A robot holds a touchscreen in its two hands. Design the cover of the right forearm and hand.

The load runs through a 16 mm steel rod inside, so the cover sees only handling. The datum is where the rod's axis meets the screen's flat back; measure along that back and square to it. From there the rod runs 28 mm square to the back, then bends, at 32 mm radius, toward a point 47 mm outward, 71 below and 172 behind the datum.

At the elbow it meets another shell in an upright oval, 62 wide and 82 high, centred 43 mm outward, 46 below and 135 behind; the screen's top leans back 16°. A display lead enters the screen 18 mm outward and 16 below the datum, and its plug, 12.4 × 6.5 mm, must pass. The hand should lie flat on the screen. Indoor use, 100 a year.

The shape is a curved, hollow tube that ends in a flat hand at an angle, with two bores inside. Nylon powder printing makes it in one piece without a tool. PA12 with a 2 mm wall along the arm is enough, since the rod takes the load.

The arm starts as the 62 × 82 oval and blends into a palm of 96 × 84 mm, 12 mm thick, flat against the screen and rounded by 9 mm at the back.

The palm is hollowed from the screen's side, which hides the opening. A 22 mm boss stays standing in it, bored 16.4 mm, so the rod centres the hand with 0.2 mm of play all round. Beside it a 16 mm hole passes the plug, which is 12.4 mm at its widest. Behind the palm the arm is open inside, which leaves room for the rod's bend and the lead.

The part in CadQuery (millimetres):

```python
"""Right forearm.

The origin lies in the robot's middle plane, not at the brief's datum, and -y runs roughly along the forearm to the hand.
The datum, where the rod's axis meets the screen's back, is at (-172.9, -59.8, -36.1).
"""

import math
import cadquery as cq

SIDES = (1, -1)  # the robot faces -y, so its left is +x


def pairs(*spots):
    return [(s * x, y) for x, y in spots for s in SIDES]


UPPER_ARM = ((963, 29, -56, 2, -27, 2.2, 0, 187), (1040, 31, -56, 14, -21, 2.2, 0, 189), (1110, 35, -55, 27, -14, 2.2, 0, 187),
             (1165, 48, -57, 41, -8, 2.2, 0, 175), (1215, 58, -57, 45, -6, 2.2, 0, 162), (1250, 55, -48, 40, -4, 2.2, 0, 154),
             (1272, 42, -35, 29, -3, 2.2, 0, 148), (1285, 20, -18, 14, -2, 2.2, 0, 142))
FOREARM = ((58, 31, 879, 961, 920, 2.2, 0, 183), (87, 34, 893, 980, 936, 2.2, 0, 171), (121, 36, 918, 1005, 961, 2.2, 0, 157),
           (153, 35, 948, 1028, 988, 2.2, 0, 145), (195, 33, 990, 1058, 1024, 2.2, 0, 133))
FOREARM_RISE, FOREARM_TURN = 35, 21
PRINT_WALL = 2
SCREEN_T = 27
SCREEN_Y = -205
SCREEN_Z = 995
SCREEN_LEAN = 16
HANDS = pairs((140, 14))
HAND_PAD = (96, 84, 12)
HAND_WAYS = pairs((158, -2))
HAND_WAY_D = 16
SCREEN = cq.Location((0, SCREEN_Y, SCREEN_Z), (1, 0, 0), 90 - SCREEN_LEAN) * cq.Location((0, 0, -SCREEN_T))
ROD_D = 16


def smooth(rows, count):
    """Rows at even steps, on curves that pass through the given ones and never overshoot them."""
    steps = [math.hypot(b[0] - a[0], max(abs(v - u) for u, v in zip(a[1:], b[1:]))) for a, b in zip(rows, rows[1:])]
    rates = [[(v - u) / h for u, v in zip(a, b)] for a, b, h in zip(rows, rows[1:], steps)]
    slopes = [rates[0], *([2 * p * q / (p + q) if p * q > 0 else 0 for p, q in zip(a, b)] for a, b in zip(rates, rates[1:])), rates[-1]]
    out = []
    for i in range(count):
        s, k = i * sum(steps) / (count - 1), 0
        while k < len(steps) - 1 and s > steps[k]:
            s, k = s - steps[k], k + 1
        t, h = s / steps[k], steps[k]
        out.append([(1 + 2 * t) * (1 - t) ** 2 * a + t * (1 - t) ** 2 * h * p + t * t * (3 - 2 * t) * b + t * t * (t - 1) * h * q
                    for a, b, p, q in zip(rows[k], rows[k + 1], slopes[k], slopes[k + 1])])
    return out


def between(table, value, column=0):
    """The row of a rising table at which that column has that value."""
    i = min(max(sum(row[column] <= value for row in table), 1), len(table) - 1)
    f = (value - table[i - 1][column]) / (table[i][column] - table[i - 1][column])
    return [a + (b - a) * f for a, b in zip(table[i - 1], table[i])]


ROUND = range(90, 450, 10)


def ring(row):
    """Points of one section, at angles from +x: a full ellipse that swells into three lobes, one of them at the back."""
    z, half, front, back, widest, n, lobes, middle = row

    def unit(turn):
        t, u = math.radians(turn), math.radians(turn - 90)
        r = (abs(math.cos(t)) ** n + abs(math.sin(t)) ** n) ** (-1 / n) * (1 + lobes * (0.156 * math.cos(3 * u) - 0.011 * math.cos(6 * u)))
        return r * math.cos(t), r * math.sin(t)

    xs, ys = zip(*map(unit, range(-90, 91, 3)))
    spots = [(x / max(xs), 2 * (y - min(ys)) / (max(ys) - min(ys)) - 1) for x, y in map(unit, ROUND)]
    return [cq.Vector(middle + half * x, widest + y * (back - front) / 2 + y * y * ((back + front) / 2 - widest), z) for x, y in spots]


def hoop(points):
    return cq.Wire.assembleEdges([cq.Edge.makeSpline(points, periodic=True, parameters=list(range(len(points) + 1)))])


def net(rows):
    """A skin's lines from end to end as points with their outward normals."""
    fine = smooth(rows, 10 * len(rows))
    grid, last = [ring(row) for row in fine], len(fine) - 1
    return [[(row[j], (row[(j + 1) % len(row)] - row[j - 1]).cross(grid[min(i + 1, last)][j] - grid[max(i - 1, 0)][j]).normalized())
             for i, row in enumerate(grid)] for j in range(len(ROUND))]


def inset_lines(rows, inset):
    return [[(point - normal * inset).toTuple() for point, normal in line] for line in net(rows)]


def section(lines, z):
    return hoop([cq.Vector(*between(line, z, 2)) for line in lines])


def hull(rows, low, high, inset=0, count=20):
    """The solid between two heights whose side lies inset inside the skin."""
    lines = inset_lines(rows, inset)
    steps = [(sum(z for x, y, z in row) / len(row), i) for i, row in enumerate(zip(*lines))]
    first, last = between(steps, low)[1], between(steps, high)[1]
    return cq.Solid.makeLoft([section(lines, between(steps, first + (last - first) * k / (count - 1), 1)[0]) for k in range(count)])


def pegs(spots, d, low, high):
    return cq.Workplane("XY", origin=(0, 0, low)).pushPoints(spots).circle(d / 2).extrude(high - low)


def behind(solid, z):
    """The part of a solid that lies below that height."""
    return cq.Workplane(obj=solid).cut(cq.Workplane("XY", origin=(0, 0, z)).rect(1000, 1000).extrude(500))


FOREARMS = [cq.Location((0, -FOREARM[0][0], UPPER_ARM[0][0]), (1, 0, 0), -FOREARM_RISE)
            * cq.Location((0, 0, 0), (0, 0, 1), -s * FOREARM_TURN) for s in SIDES]


def make_left_forearm():
    """Modelled with the screen's back as the XY plane, then put in the forearm's own axes."""
    first, last, (wide, high, thick) = FOREARM[0][0], FOREARM[-1][0], HAND_PAD
    forward = SCREEN.inverse * cq.Location((0, 0, 0), (1, 0, 0), 90)
    arm = behind(hull(FOREARM, first, last, 0, 8).moved(forward), -1)
    hand = (  # lies flat on the screen's back
        cq.Workplane("XY")
        .center(*HANDS[0])
        .rect(wide, high)
        .extrude(-thick)
        .edges("|Z")
        .fillet(high / 2 - 2)
        .faces("<Z")
        .edges()
        .fillet(thick - 3)
    )
    cavity = behind(hull(FOREARM, first - 1, last, PRINT_WALL, 8).moved(forward), 1 - thick)
    palm = (  # the palm is hollow round a boss for the rod
        cq.Workplane("XY")
        .center(*HANDS[0])
        .rect(wide - 12, high - 12)
        .extrude(1 + PRINT_WALL - thick)
        .edges("|Z")
        .fillet(high / 2 - 8)
        .cut(pegs(HANDS[:1], ROD_D + 6, -thick, 0))
    )
    arm = (
        arm.union(hand)
        .cut(cavity)
        .cut(palm)
        .cut(pegs(HANDS[:1], ROD_D + 0.4, -thick, 1))
        .cut(pegs(HAND_WAYS[:1], HAND_WAY_D, -thick, 1))
    )
    return cq.Workplane(obj=arm.val().moved(FOREARMS[0].inverse * SCREEN))


result = make_left_forearm().mirror("YZ")
```
